- The cover of a glass lifter has an eight-sided opening in which the crane arm's swivel turns. Four of its sides have walls that hang from the cover. This piece closes one of the four diagonal gaps and keeps hands and dirt away from hoses and wires.
- Datum: the swivel's axis, with heights from the glass.
- The hanging walls on either side are 1.5 mm sheet at right angles to each other, with inner faces 141 mm from the axis. Each has a hole for a 4 mm rivet, 80 mm from its middle toward the gap, at height 114.
- The cover's underside is at 138.5, and its edge across the gap is 166 mm from the axis. The hanging walls fold down from the cover with an inside radius of 1.5 mm, and end 90.3 mm from their middles. Arm sockets pass beneath, with their tops at 86.
- Keep outside a circle of 140 mm radius, where the swivel moves.
- Knocks only, no working load. 1200 a year.

This is a screen with no load, so thin sheet will do: 1.5 mm DC01, laser-cut and folded twice by 45 degrees.

The middle panel crosses the gap with its face 166 mm from the axis, well outside the swivel's 140 mm circle. Its two tabs lie flat behind the hanging walls, so no edge points at the moving parts, and one rivet on each side holds it.

The tabs are about 24 mm long. That puts the rivet, 80 mm from the wall's middle, roughly halfway along them. The holes are 4.2 mm.

The piece is 49 mm high, from 88 to 137. It clears the arm sockets by 2 mm, and stops 1.5 mm under the cover, just below the inside radius of the hanging walls' folds, so the tabs can lie flat.

All four gaps are alike, so one piece serves them all.

The model, in FreeCAD:

```python
"""Well corner. Closes a diagonal of the well; its tabs lie behind the cover's flanges.

The origin is on the swivel's axis, level with the piece's lower edge: z = 0 is 88 mm from the glass."""

import math
import FreeCAD as App
import Part
from FreeCAD import Vector

RIVET_HOLE = 4.2
TRAY_Z = 29
TRAY_T = 2
FLOOR_Z = TRAY_Z + TRAY_T  # what the arm sockets stand on
SOCKET = 55
SOCKET_GAP = 2  # between a socket and the walls round it
AXIS_Z = FLOOR_Z + SOCKET / 2  # middle of the arm sockets
SOCKET_TOP = AXIS_Z + SOCKET / 2
COVER_TOP = 140
COVER_T = 1.5
COVER_R = 1.5
COVER_Z = COVER_TOP - COVER_T
WELL_FLAT = 141
WELL_DIAG = 166
WELL_RIVET_V = 80
WELL_RIVET_Z = 114
WELL_CORNER_Z, WELL_TAB = SOCKET_TOP + SOCKET_GAP, 24


def folded(middle, t, r):
    """Section of sheet t thick, folded with inside radius r along a line through its middle."""
    points = [Vector(x, y, 0) for x, y in middle]
    ways = [(b - a).normalize() for a, b in zip(points, points[1:])]
    normals = [Vector(-w.y, w.x, 0) for w in ways]
    edges, starts, ends = [], [], []
    for s in (-1, 1):  # right side, left side
        start = points[0] + normals[0] * (s * t / 2)
        starts.append(start)
        for p, v, w, a, b in zip(points[1:], ways, ways[1:], normals, normals[1:]):
            turn = 1 if v.cross(w).z > 0 else -1
            mitre = (a + b) * (1 / (1 + a.dot(b)))
            centre = p + mitre * (turn * (r + t / 2))
            radius = turn * (r + t / 2) - s * t / 2  # signed, from the centre against the normal
            bend = [centre - n * radius for n in (a, (a + b).normalize(), b)]
            edges.append(Part.LineSegment(start, bend[0]).toShape())
            edges.append(Part.Arc(*bend).toShape())
            start = bend[2]
        end = points[-1] + normals[-1] * (s * t / 2)
        edges.append(Part.LineSegment(start, end).toShape())
        ends.append(end)
    edges.append(Part.LineSegment(*starts).toShape())
    edges.append(Part.LineSegment(*ends).toShape())
    return Part.Face(Part.Wire(Part.sortEdges(edges)[0]))


back = WELL_FLAT + 1.5 * COVER_T
half = (WELL_DIAG + COVER_T / 2) * math.sqrt(2) - back
section = folded([(back, half - WELL_TAB), (back, half), (half, back), (half - WELL_TAB, back)], COVER_T, COVER_R)
corner = section.extrude(Vector(0, 0, COVER_Z - COVER_R - WELL_CORNER_Z))

rivet_z = WELL_RIVET_Z - WELL_CORNER_Z
corner = corner.cut([
    Part.makeCylinder(RIVET_HOLE / 2, 2 * COVER_T, Vector(back - COVER_T, WELL_RIVET_V, rivet_z), Vector(1, 0, 0)),
    Part.makeCylinder(RIVET_HOLE / 2, 2 * COVER_T, Vector(WELL_RIVET_V, back - COVER_T, rivet_z), Vector(0, 1, 0)),
])

result = corner
Part.show(result)
```
